The thin plastic lid of a battery pack must not lift in the middle if its edge catches slip, so this part ties the lid to the cells, three to a pack and 90,000 a year. It sits between a cell, 18.4 mm in diameter and 65 mm long, and a flat sloping strip inside the lid, about 5 mm wide, that runs parallel to the cell. The gap is narrowest, 0.85 mm, on a line 1.3 mm from the strip's inner edge, and widens to either side. The lid goes on last, pressed straight down, and nobody can reach the joint afterwards.

The joint has to make itself when the lid closes, and it has to take up a gap that varies. Flame-retardant foam with adhesive on both faces does both: it is stuck in the lid first, and grips the cell as the lid comes down.

It is 1 mm thick, so the narrowest line squeezes it by about 0.15 mm. That is enough for contact without pushing the lid off its catches. The cell curves away, so about 2.9 mm of the 4 mm width touches. The length of 55 mm leaves 5 mm free at each end of the cell, and gives roughly 160 mm² of bond.

A steel-rule die cuts it from tape, with 1 mm corner radii.

CAD program (CadQuery, mm):

```python
"""Foam pad."""

import cadquery as cq

PAD = (4, 55, 1, 1)


def cut_sheet(width, length, radius, thickness):
    return (
        cq.Workplane("XY")
        .rect(width, length)
        .extrude(thickness)
        .edges("|Z")
        .fillet(radius)
    )


result = cut_sheet(*PAD)
```
